This post ties a lid to the inside of an ASA tub on an outdoor robot. Datum: the screw's axis at the lid's underside.

The lid is 3.5 mm thick and takes a countersunk M4 × 12, which will be undone many times. The tub's rim is 26.5 mm below the datum. There its inner wall is 14 mm outboard of the screw, and it leans inward by 3° going down.

A rubber seal sits on the rim. It comes within 8 mm of the screw's axis, stands 11 mm above the rim, and its leg covers the top 4 mm of the inner wall. Don't touch it. Water will stand in the screw's countersink and mustn't get through.

If somebody lifts the machine by its lid, reckon with 50 N upward on one post. We use 1,650 a year.

The post has to reach the wall from below the seal, so it is a hook. A 14 × 30 mm column stands 1 mm clear of the seal's back, and its foot turns outward 31 mm down, 0.5 mm below the seal's leg.

It is printed in ASA, the tub's own material, so one adhesive suits both sides. It prints lying on its side: the layers then follow the hook's outline, and the pull doesn't part them.

The foot meets the wall over 30 × 8 mm, cut to the wall's 3° lean. 50 N at about 13.6 mm makes 680 Nmm, or some 2 MPa at the edge of the glue.

A 5 mm hole, 11 mm deep, takes a brass M4 insert, since printed threads would wear. Round it a groove 1.45 mm deep holds a 7 × 2 O-ring, squeezed by 0.55 mm against the lid.

The model, in build123d:

```python
"""Lid post. Glued inside the tub's rim, under the seal, while it is screwed to the lid; origin under the lid, on the screw."""

import math
from build123d import *

SEAM = 256
LID_TOP = 286
DRAFT = 3
POST_RING, POST_GROOVE = (7, 2), (2.7, 1.45)  # O-ring 7 x 2; its groove's width and depth
SEAL_LEG = 4
TUB_WALL = 4
LID_WALL = 3.5
LID_SCREW_INSET = 18
UNDER_Z = (Align.CENTER, Align.CENTER, Align.MAX)


def tan(degrees):
    return math.tan(math.radians(degrees))


def outline(rows):
    """A polygon; a third number rounds that corner."""
    with BuildSketch() as sketch:
        Polygon(*[row[:2] for row in rows], align=None)
        for x, y, radius in (row for row in rows if len(row) > 2):
            fillet(sketch.vertices().sort_by_distance((x, y, 0))[0], radius)
    return sketch.sketch


def drill(places, d, depth):
    with Locations(*places), Locations((0, 0, 0.1)):
        Cylinder(d / 2, depth + 0.1, align=UNDER_Z, mode=Mode.SUBTRACT)


rim, foot = SEAM - LID_TOP + LID_WALL, -39
ledge, wall = rim - SEAL_LEG - 0.5, lambda z: LID_SCREW_INSET - TUB_WALL + (z - rim) * tan(DRAFT)
with BuildPart() as part:
    extrude(Plane.YZ * outline([(-7, 0), (-7, -22), (7, foot), (wall(foot), foot), (wall(ledge), ledge), (7, ledge), (7, 0)]), amount=15, both=True)
    drill([(0, 0, 0)], 5, 11)
    with BuildSketch():  # its O-ring shuts off the screw's hole
        Circle(POST_RING[0] / 2 + POST_GROOVE[0])
        Circle(POST_RING[0] / 2, mode=Mode.SUBTRACT)
    extrude(amount=-POST_GROOVE[1], mode=Mode.SUBTRACT)

result = part.part
```
